- The back of a prosthetic hand; comes off so that fitters can reach the tendons. 50 a year.
- Datum: centre of the forearm's end face; Z to the fingers, X to the thumb, Y out of the back, mm.
- Meets the palm's rim on the plane y 10. Rim, as (x, z): smooth through (-25.3, 140) (-30, 155) (-32.7, 170.9) (-33.5, 186.4) (-32.1, 199.9) (-27, 210.2) (-17, 215.5) (-2.6, 219.6) (12, 222.8) (24.2, 224.2) (36.6, 223) (48, 219.5) (54.3, 214.3) (56.1, 206.2) (56.2, 193.7) (56.2, 179.8), then straight to (26.6, 149.4).
- A solid wrist block fills the back up to z 158.
- Three posts, 7.5 across, end at y 14.5 with M3 inserts: (-17.5, 167), (-7, 197), (33.5, 203).
- May rise to y 22. Handling loads only.

Only handling loads reach this cover, so I make it a thin PETG shell: 2.6 mm at the crown, and under 2 mm near the rim where it slopes down to the fingers. It starts on the palm's rim and draws in to a flat crown at y 18, 4 mm inside the room allowed; that rounds the back of the hand.

The rim is only a butt joint and would let the cover creep sideways. The posts guide it into place: each enters a recess 8.2 mm wide and 1.5 mm deep, with 0.35 mm of play round it, in a boss 11 mm across. The screws are countersunk M3: their cones centre the cover and stop the creep, and they finish flush with the crown, where a sleeve might catch. Between crown and post there is 3.5 mm of plastic for the head to sink into.

At the wrist the cover stops 0.2 mm short of the block, so a slightly long print still goes on. It prints on its rim, with supports only on the hidden side, so the visible back stays clean.

CAD program (CadQuery, mm):

```python
"""Palm cover."""

import cadquery as cq

PLAY = 0.2  # a side, between printed pieces
M3_CLEAR = 3.4
M3_SINK = 6.8
ARM_LENGTH = 146
PALM_BACK, PALM_SEAM = 18, 10
PALM_WALL = 2.6
PALM_ROWS = [
    ((-17.5, 140), (-27, 140), (-15, 140)),
    ((-21.5, 155), (-31.7, 155), (-19.5, 155)),
    ((-25.5, 171), (-34.4, 171), (-22.5, 170)),
    ((-28, 187), (-35.2, 187), (-23, 183)),
    ((-28.3, 201), (-33.8, 201), (-21.5, 193)),
    ((-25, 211), (-28.5, 212), (-17.5, 199)),
    ((-17, 216.5), (-18, 217.5), (-11, 203)),
    ((-3, 221), (-3, 221.8), (0, 206)),
    ((12, 224.5), (12, 225.2), (12, 208)),
    ((24.5, 226.2), (24.5, 226.8), (22, 208.5)),
    ((37, 224.8), (37.5, 225.4), (31, 208)),
    ((48.5, 221), (49.5, 221.8), (39, 205.5)),
    ((54.5, 215), (56, 216.3), (43.5, 202)),
    ((56.2, 207), (57.8, 207.5), (45.5, 198)),
    ((56.2, 194), (57.9, 194), (46, 192)),
    ((56.2, 179), (57.9, 179), (45.5, 185)),
]
PALM_HEEL = [((28, 148.5), (28, 148.5), (18, 155)), ((28, 140), (28, 140), (18, 140))]  # the straight edges under the thumb
PALM_LEVELS = (0.14, 0.45, 1)  # behind the seam: widest line (0), crown (1)
WRIST_BLOCK = 12
COVER_POSTS = [(-17.5, 167), (-7, 197), (33.5, 203)]
COVER_POST_TOP = 14.5
COVER_PILOT, COVER_PILOT_D = 1.5, 8.2  # the cover's seats on the posts


def hole(diameter, depth, lead_in, above):
    """A hole along +Y from y = 0 with a chamfered mouth."""
    r = diameter / 2
    return (
        cq.Workplane("XY")
        .polyline([(0, depth), (r, depth), (r, lead_in), (r + lead_in, 0), (r + lead_in, -above), (0, -above)])
        .close()
        .revolve(360, (0, 0), (0, 1))
    )


def palm_section(y, level, inset):
    def between(row):
        widest, crown = cq.Vector(*row[1]), cq.Vector(*row[2])
        return widest + (crown - widest) * level

    outline = [between(row) for row in PALM_ROWS + PALM_HEEL]
    points = []
    for before, here, after in zip(outline[-1:] + outline, outline, outline[1:] + outline[:1]):
        a, b = (here - before).normalized(), (after - here).normalized()
        inward = cq.Vector(a.y + b.y, -a.x - b.x) * (1 / (1 + a.dot(b)))
        point = here + inward * inset
        points.append((point.x, point.y))
    rows = len(PALM_ROWS)
    section = cq.Workplane("XZ", origin=(0, y, 0)).spline(points[:rows], parameters=list(range(rows)))
    for point in points[rows:]:
        section = section.lineTo(*point)
    return section.close().val()


def palm_body(hollow=False):
    """The palm's skin, or the room inside it, behind the seam."""
    wall = PALM_WALL if hollow else 0
    step = (PALM_BACK - wall - PALM_SEAM) / (len(PALM_LEVELS) - 1)
    sections = [palm_section(PALM_SEAM + k * step, level, wall) for k, level in enumerate(PALM_LEVELS)]
    return cq.Workplane(obj=cq.Solid.makeLoft(sections))


# The back of the hand
seat = COVER_POST_TOP - COVER_PILOT
wrist = cq.Workplane("XY").box(200, 100, ARM_LENGTH + WRIST_BLOCK + PLAY, centered=(True, True, False))
bosses = (
    cq.Workplane("XZ", origin=(0, seat, 0))
    .pushPoints(COVER_POSTS)
    .circle(COVER_PILOT_D / 2 + 1.4)
    .extrude(-(COVER_PILOT + 2))
)
cover = palm_body().cut(palm_body(hollow=True)).cut(wrist).union(bosses)

pilot = hole(COVER_PILOT_D, COVER_PILOT, 0.3, 0.1)
for x, z in COVER_POSTS:
    cover = cover.cut(pilot.translate((x, seat, z)))

cover = (
    cover.copyWorkplane(cq.Workplane("ZX", origin=(0, PALM_BACK, 0)))
    .pushPoints([(z, x) for x, z in COVER_POSTS])
    .cskHole(M3_CLEAR, M3_SINK, 90, depth=PALM_BACK - PALM_SEAM)
)

result = cover
```
